Please design the top cover of a laboratory chiller, through which its tank is filled. In mm, x is from the centreline, y from the case front, z from the floor. Its top is at z 559.

It continues the side panels: outer faces x ±159, tops z 526.2. In front, two 4 mm pins at x ±100, z 547 point backward from the frame's rear face, y 2.7. At the rear, M4 nuts at x ±100, z 540 stand 0.8 proud of the panel's face, y 428.8.

The filler cap, 61 across, is centred at (−82, 165). Round it, a rubber cup's lip, 113 inside and 117 outside, reaches z 558.6 when free. The cover must press on this lip and lead spills into the cup.

The case holds 115 V parts, so the cover must be earthed. The earth wire ends in a 6.3 mm push-on terminal, for a tab under the cover at (20, 400).

A hatch of 125 × 150 fixes at x −82, y 92 and 228. It bears no load; keep it light. 1,000 a year.

A cover that bears nothing can be thin, so this is 1.2 mm DC01, laser-cut, bent and powder-coated. At 2 mm it would weigh about 1 kg more: 0.17 m² × 0.8 mm × 7.85.

Skirts 32 mm deep at sides and rear stiffen the sheet and end 0.8 mm above the side panels, as an even seam. The rear skirt stands 1 mm off the panel, so it seats on the nuts' heads and not on paint.

The front lip is 20 mm deep and lies 0.5 mm behind the frame. Its two 5 mm holes slide over the pins, so only the rear needs screws.

The filling hole is 100 mm. That leaves 19 mm round the cap for fingers. Its edge lies 6.5 mm inside the cup's lip, so drips fall into the cup. The sheet round the hole presses the rubber down by 0.8 mm. Clinch nuts for the hatch go in 5.4 mm holes.

Paint would insulate the cover from the earthed case. So a bought earth tab, 6.3 × 0.8, is welded to its underside at (20, 400) before coating, and its blade is kept bare. The program does not draw it.

CAD program (CadQuery, mm):

```python
"""Top cover."""

import cadquery as cq

BOTH = (-1, 1)
HALF, DEPTH, HEIGHT = 159, 430, 559
SKIN = 1.2
SHEET = 1.5
INNER_FRONT = SKIN + SHEET
SKIRT = 32
TOP_LIP = 20
SLIP = 0.5
RIVET_HEAD = 0.8
COATS = 0.2
SIDE_L = DEPTH + RIVET_HEAD + COATS  # the covers clear the rear panel, and seat only on the heads of its rivet nuts
HATCH_Y = 160
FILL_HOLE = 100
FILL_Y = 165
WIDE_M4 = 5
CLINCH_HOLE = 5.4
TANK_X = -82

REAR_SCREWS = [(540, s * 100) for s in BOTH]  # z, x
TOP_PINS = [(s * 100, 547) for s in BOTH]  # x, z
HATCH_SCREWS = [(TANK_X, HATCH_Y + s * 68) for s in BOTH]


def channel(workplane, a, b, top, t, legs, length):
    """A sheet from a to b with a leg folded down at each end, bent at inner radius t."""
    leg_a, leg_b = legs
    return (
        workplane.moveTo(a, top - leg_a)
        .lineTo(a, top - 2 * t)
        .radiusArc((a + 2 * t, top), 2 * t)
        .lineTo(b - 2 * t, top)
        .radiusArc((b, top - 2 * t), 2 * t)
        .lineTo(b, top - leg_b)
        .lineTo(b - t, top - leg_b)
        .lineTo(b - t, top - 2 * t)
        .radiusArc((b - 2 * t, top - t), -t)
        .lineTo(a + 2 * t, top - t)
        .radiusArc((a + t, top - 2 * t), -t)
        .lineTo(a + t, top - leg_a)
        .close()
        .extrude(length / 2, both=True)
    )


def tray(x0, x1, y0, y1, top, t, legs):
    """A sheet with flanges folded down at x0, x1, y0 and y1, bent at radius t. The corners are relieved."""
    gap = 2 * t + 1
    xm, ym = (x0 + x1) / 2, (y0 + y1) / 2
    sides = channel(cq.Workplane("XZ", origin=(0, ym, 0)), x0, x1, top, t, legs[:2], y1 - y0 - 2 * gap)
    ends = channel(cq.Workplane("YZ", origin=(xm, 0, 0)), y0, y1, top, t, legs[2:], x1 - x0 - 2 * gap)
    return sides.union(ends)


cover = tray(-HALF, HALF, INNER_FRONT + SLIP, SIDE_L, HEIGHT, SKIN, (SKIRT, SKIRT, TOP_LIP, SKIRT))

top = cq.Workplane("XY", origin=(0, 0, HEIGHT))
front = cq.Workplane("XZ", origin=(0, SKIN, 0))
rear = cq.Workplane("ZX", origin=(0, SIDE_L, 0))

cover = (
    cover.copyWorkplane(top)
    .pushPoints([(TANK_X, FILL_Y)])
    .hole(FILL_HOLE, 12)
    .copyWorkplane(top)
    .pushPoints(HATCH_SCREWS)
    .hole(CLINCH_HOLE, 12)
    .copyWorkplane(rear)
    .pushPoints(REAR_SCREWS)
    .hole(WIDE_M4, 12)
    .copyWorkplane(front)
    .pushPoints(TOP_PINS)
    .hole(WIDE_M4, 12)
)

result = cover
```
